An optical module's housing needs its lower half: it carries the circuit board and cools the optics. Take x from the cage's stop face toward the contacts and z from the nose's underside, in mm. The body's underside is at z 1.6, the nose's, ahead of x -48.5, at 0; the width is 18.35. The upper half meets it at z 2.6, and at 3.5 behind x -29.6. M1.6 countersunk screws enter from below at (-68.7, ±7.2), (-37, ±7.35) and (-4.7, ±7.35). The board lies at z 3.85 from x -56 back, 15.6 wide, 11.8 between x -39.3 and -26.4 and again from -6.5 to -3.1. An optics pad needs a floor at z 2.4. A conductive seal with a foot 0.8 x 0.3 follows the board's outline. An optical receptacle stands in the nose, 12.7 wide and down to z 1.7, with a flange 13.8 wide at x -72.8 to -71.6. The ferrule's clip behind it is 10.6 wide and bears on the upper half's bulkhead, x -63.2 to -62. The fibres pass this bulkhead through a gate 4.6 wide, which the lower half and the seal must shut up to z 6.05. Ears of a release strip, x -73.9 to -71.9 and down to z 1.7, move 1.8 forward and stop here under 50 N; its springs, 1.8 across at y ±7.6, z 5.4 and x -67.4 to -60.1, mustn't drop out, and its tabs, down to z 4.5, squeeze them from behind. Fingers under the strip's tips, at y ±7.85, z 2.7 to 3.4 and back to x -27.3, must run behind this half's side walls, which keep the strip's arms in. A label of 27 x 15.6 x 0.1 must not rub in the cage. Yearly need: 100,000.

Zinc, die-cast in two halves that part on the seam, gives the thin floor, the board's support and the cored screw holes in one shot; copper and nickel plating follows.

A tongue rises from the seam to z 3.85 and carries the board round its edge. It also laps the joint inside the upper half. The seal's groove runs round it, and both swerve inside the middle screws. A 0.25 chamfer on the tongue's inner edge keeps metal away from copper under the board.

The floor is 0.8 thick under the board, and 0.65 over the label's seat, but 0.55 where the seal's groove runs over the seat, ahead of x -29.15. Under the nose it is 1.6, with grooves 0.9 deep for cooling that leave 0.7. The ears run in slots that end 1.8 ahead of their rest place, so the slots set the stroke. Two ribs reach up under the strip's springs and keep them in. The label's seat is 0.15 deep, which leaves a 0.1 label 0.05 below the surface.

CAD program (build123d, mm):

```python
"""Lower shell."""

from functools import cache
from math import radians, tan
from build123d import *

WIDTH, HEIGHT, BELLY = 18.35, 8.5, 1.6
HALF, TOP = WIDTH / 2, BELLY + HEIGHT
TIP, WALL_END, LIP_END = 10.1, -3.1, 2.5
SHOULDER = -29.6
RUN_OUT = (0.6, 0.35)  # on the shoulders' edges, so that a latch flap of the cage that is lifted a little short still slides off
SEAM, REAR_SEAM, SEAM_STEP, DRAFT = 2.6, 3.5, SHOULDER, 1
FRONT, STEP, RAMP_TOP, RAMP_FOOT = -83.5, -76.3, -54.7, -48.5
FRONT_HALF = 7.4
GROOVES, GROOVE_PITCH, GROOVE = 11, 1.6, 1.0  # fins 0.6 thick so that the zinc fills them; the outermost ahead of STEP are 0.5
LOW_GROOVE_Z = 0.9
NOSE_FLOOR = 1.6
FLOOR = 2.4
PORT_HALF, FLANGE_HALF, BAY_HALF, FIBRE_GATE = 6.55, 6.9, 5.6, 2.3
LEDGE, PLAY = 0.65, 0.15
TONGUE_CHAMFER = 0.25  # keeps the lower shell clear of the copper under the board
BEAD_GROOVE = (0.8, 0.3)
GATE_BEAD, GATE_SQUEEZE = 0.5, 0.08
BOSS, BYPASS = 1.35, 0.5  # both shells keep metal to this radius round the middle screws; only the foot passes, so wide
THREAD = 1.6
HEAD = 2.4
SINK = 0.1
NOSE_SCREW, BODY_SCREW = 6, 5
NOSE_SCREWS = [(-68.7, side * 7.2, SINK) for side in (-1, 1)]
BODY_SCREWS = [(x, side * 7.35, BELLY + SINK) for x in (-37, -4.7) for side in (-1, 1)]
SCREWS = [(at, NOSE_SCREW) for at in NOSE_SCREWS] + [(at, BODY_SCREW) for at in BODY_SCREWS]
SHEET = 0.4
STROKE = 1.8
LEG_Y = 8.2
DIP_Y = 7.85
TAB_Z = (4.5, 6.3)
TAB_X = -59.9
EAR_X = (-73.9, -71.9)
FINGER_END = SHOULDER + 2.3
SPRING_FITTED = 7.3
SPRING_Y = 7.6
SPRING_X = TAB_X - SHEET / 2 - SPRING_FITTED
SPRING_RIB_GAP = 0.3  # the slider's tabs pass so far over the ribs under the springs
CARD_Z = BELLY + 2.25
CARD_FRONT, CARD_HALF, WAIST_HALF, WAIST_X, NOTCH_X = -56, 7.8, 5.9, (-39.3, -26.4), -6.5
BEAD_END = NOTCH_X - 0.4
PORT_Z = 6.75
FERRULE_X = -73
MT = (8, 6.4, 2.5)
FLANGE_X, FLANGE, KEEPER, CLIP = FERRULE_X + 0.2, 1.2, 0.3, 1.5
KEEPER_X = FERRULE_X + MT[0]
BULKHEAD_X = KEEPER_X + KEEPER + CLIP
GATE_X = BULKHEAD_X + 1.2
LABEL_X, LABEL, LABEL_SEAT = -20, (27, 15.6, 0.1), 0.15


def span(x0, x1, y0, y1, radius=0, mode=Mode.ADD):
    """A rectangle between these edges, in the open sketch."""
    with Locations(((x0 + x1) / 2, (y0 + y1) / 2)):
        if radius:
            RectangleRounded(abs(x1 - x0), abs(y1 - y0), radius, mode=mode)
        else:
            Rectangle(abs(x1 - x0), abs(y1 - y0), mode=mode)


def symmetric(half):
    """A closed outline from its +y half."""
    return [*half, *[(x, -y) for x, y in reversed(half)]]


def drafted(sketch, depth, angle=DRAFT):
    """Prisms from a sketch's faces that narrow toward their far end."""
    prisms = []
    for face in sketch.faces():
        way = face.normal_at() * (1 if depth > 0 else -1)
        prism = Solid.extrude(face, way * abs(depth))
        walls = [f for f in prism.faces() if abs(f.normal_at().dot(way)) < 0.5]
        prisms.append(prism.draft(walls, Plane(face.center(), z_dir=way), angle))
    return prisms


def card_edge(grow, end):
    """Half the board's outline inside the shells, grown outward, as far as x = end."""
    wide, narrow = CARD_HALF + grow, WAIST_HALF + grow
    return [(CARD_FRONT - grow, wide), (WAIST_X[0] + grow, wide), (WAIST_X[0] + grow, narrow), (WAIST_X[1] - grow, narrow),
            (WAIST_X[1] - grow, wide), (NOTCH_X + grow, wide), (NOTCH_X + grow, narrow), (end, narrow)]


def tongue_edge(grow):
    """Half the outline of the lower shell's tongue, which laps the seam from the bulkhead back and carries the board."""
    bay = BAY_HALF - PLAY + grow
    return [(GATE_X + PLAY - grow, bay), (CARD_FRONT - grow, bay), *card_edge(grow, WALL_END)]


def tongue_plan(grow=0):
    with BuildSketch() as plan:
        Polygon(*symmetric(tongue_edge(grow)))
        fillet(plan.vertices().filter_by_position(Axis.X, FRONT, WALL_END - 1), 0.4)
    return plan.sketch


def bosses(grow=0):
    """The metal round the two middle screws, grown outward."""
    with BuildSketch() as plan, Locations(*[(x, y) for x, y, _ in BODY_SCREWS[:2]]):
        Circle(BOSS + grow)
    return plan.sketch


def gasket_groove(high):
    """The groove round the tongue, inside the middle screws and up the seam's step, to this height over the seam."""
    step, (width, depth) = SEAM_STEP + PLAY, BEAD_GROOVE
    with BuildPart() as groove:
        extrude(tongue_plan(width) - bosses() - (tongue_plan() - bosses(BYPASS)), amount=TOP, dir=(0, 0, 1))
        with BuildSketch(Plane.XZ):
            Polygon((FRONT, SEAM - depth), (step + depth, SEAM - depth), (step + depth, REAR_SEAM - depth), (BEAD_END, REAR_SEAM - depth),
                    (BEAD_END, REAR_SEAM + high), (step - high, REAR_SEAM + high), (step - high, SEAM + high), (FRONT, SEAM + high))
        extrude(amount=HALF, both=True, mode=Mode.INTERSECT)
    return groove.part


def finger_slots():
    with BuildSketch(Plane.XY.offset(REAR_SEAM), mode=Mode.PRIVATE) as slots:
        span(SEAM_STEP - 0.5, FINGER_END + 0.35, DIP_Y - 0.4, DIP_Y + 0.4)
        mirror(about=Plane.XZ)
    return slots.sketch


def gate_rib():
    """Shuts the bulkhead's gate under the fibres; the gasket climbs over it."""
    foot, half = SEAM - BEAD_GROOVE[1], FIBRE_GATE + GATE_SQUEEZE - GATE_BEAD
    with BuildSketch(Plane.XY.offset(foot), mode=Mode.PRIVATE) as rib:
        span(GATE_X - 0.8, GATE_X + 0.5, -half, half)
    return drafted(rib.sketch, PORT_Z - 0.7 - GATE_BEAD - foot)


def room_plan(lap=0):
    """The room between the shells at the seam: port, flange groove, ferrule bay, fibre gate and board room.
    With a lap it is the lower shell's, whose tongue stands so far inside the upper one's walls."""
    groove = (FLANGE_X - PLAY, FLANGE_X + FLANGE + PLAY + 0.2)
    bulkhead = BULKHEAD_X + (PORT_Z - SEAM) * tan(radians(DRAFT))
    with BuildSketch() as plan:
        Polygon(*symmetric([(FRONT - 2, PORT_HALF), (groove[0], PORT_HALF), (groove[0], FLANGE_HALF + 0.25), (groove[1], FLANGE_HALF + 0.25),
                            (groove[1], BAY_HALF), (bulkhead, BAY_HALF)]))
        Polygon(*symmetric([(GATE_X + lap, BAY_HALF - lap), (CARD_FRONT + LEDGE, BAY_HALF - lap), *card_edge(-LEDGE, WALL_END - 1)]))
        if not lap:
            span(bulkhead, GATE_X, -FIBRE_GATE, FIBRE_GATE)
        fillet(plan.vertices().filter_by_position(Axis.X, GATE_X + 1, 0), 0.5)
    return plan.sketch


def shell_plan():
    return symmetric([(FRONT, FRONT_HALF), (STEP, FRONT_HALF), (STEP, HALF), (TIP, HALF)])


def groove_rows():
    return [(k - GROOVES // 2) * GROOVE_PITCH for k in range(GROOVES)]


@cache
def lower_hollow():
    """The room in the lower shell, the gasket's groove, and the slots for the slider's ears and fingers."""
    with BuildPart() as hollow:
        add(drafted(Pos(Z=CARD_Z) * (room_plan(PLAY + LEDGE) - bosses(BYPASS + LEDGE)), NOSE_FLOOR - CARD_Z))
        with BuildSketch(Plane.XZ):
            Polygon((RAMP_TOP, NOSE_FLOOR), (RAMP_TOP + 3, FLOOR), (0, FLOOR), (0, NOSE_FLOOR))
        extrude(amount=HALF, both=True, mode=Mode.SUBTRACT)
        add(gasket_groove(PLAY))
        with BuildSketch(Plane.XY.offset(SEAM)):
            span(EAR_X[0] - STROKE, EAR_X[1] + 0.3, LEG_Y - 0.45, LEG_Y + 0.35)
            mirror(about=Plane.XZ)
        extrude(amount=NOSE_FLOOR - SEAM)
        add(drafted(finger_slots(), SEAM - REAR_SEAM, 8))
    return hollow.part


with BuildPart() as shell:
    with BuildSketch(Plane.XY.offset(REAR_SEAM), mode=Mode.PRIVATE) as plan:
        Polygon(*symmetric([*shell_plan()[:3], (WALL_END - 1, HALF), (WALL_END, HALF - 0.55), (WALL_END, 7.5), (LIP_END, 7.5)]))
    add(drafted(plan.sketch, -REAR_SEAM, 0.5))
    with BuildSketch(Plane.XZ):
        Polygon((FRONT, 0), (RAMP_TOP, 0), (RAMP_FOOT, BELLY), (LIP_END, BELLY), (LIP_END, BELLY + 0.6), (WALL_END, BELLY + 0.6),
                (WALL_END, REAR_SEAM), (SEAM_STEP + PLAY, REAR_SEAM), (SEAM_STEP + PLAY, SEAM), (FRONT, SEAM))
    extrude(amount=HALF, both=True, mode=Mode.INTERSECT)
    with BuildSketch(Plane.XY.offset(SEAM)):
        Polygon((SHOULDER, HALF), (SHOULDER, HALF - RUN_OUT[1]), (SHOULDER + RUN_OUT[0], HALF))
        mirror(about=Plane.XZ)
    extrude(amount=REAR_SEAM - SEAM, mode=Mode.SUBTRACT)
    extrude(Pos(Z=SEAM) * (tongue_plan() - bosses(BYPASS)), amount=CARD_Z - SEAM, dir=(0, 0, 1))
    add(lower_hollow(), mode=Mode.SUBTRACT)
    chamfer(shell.faces().sort_by(Axis.Z)[-1].inner_wires().edges(), TONGUE_CHAMFER)
    add(gate_rib())
    with BuildSketch(Plane.XY.offset(SEAM), mode=Mode.PRIVATE) as ribs:  # shut the springs in
        span(SPRING_X + 0.2, TAB_X - 0.5, SPRING_Y - 0.45, SPRING_Y + 0.45, 0.2)
        mirror(about=Plane.XZ)
    add(drafted(ribs.sketch, TAB_Z[0] - SPRING_RIB_GAP - SEAM, 2))

    with BuildSketch(mode=Mode.PRIVATE) as grooves:
        for y in groove_rows():
            span(FRONT - 1, RAMP_FOOT, y - GROOVE / 2, y + GROOVE / 2)
        with Locations(*[(x, y) for x, y, _ in NOSE_SCREWS]):
            Rectangle(4.4, 6.2, mode=Mode.SUBTRACT)
    add(drafted(grooves.sketch, LOW_GROOVE_Z, 2), mode=Mode.SUBTRACT)
    with BuildSketch(Plane.XY.offset(BELLY)):
        with Locations((LABEL_X, 0)):
            RectangleRounded(LABEL[0] + 0.3, LABEL[1] + 0.3, 0.7)
    extrude(amount=LABEL_SEAT, mode=Mode.SUBTRACT)
    with Locations(*[Pos(x, y, z - SINK) * Rot(180, 0, 0) for (x, y, z), _ in SCREWS]):
        CounterSinkHole(THREAD / 2 + 0.1, HEAD / 2 + SINK, depth=3, counter_sink_angle=90)

result = shell.part
```
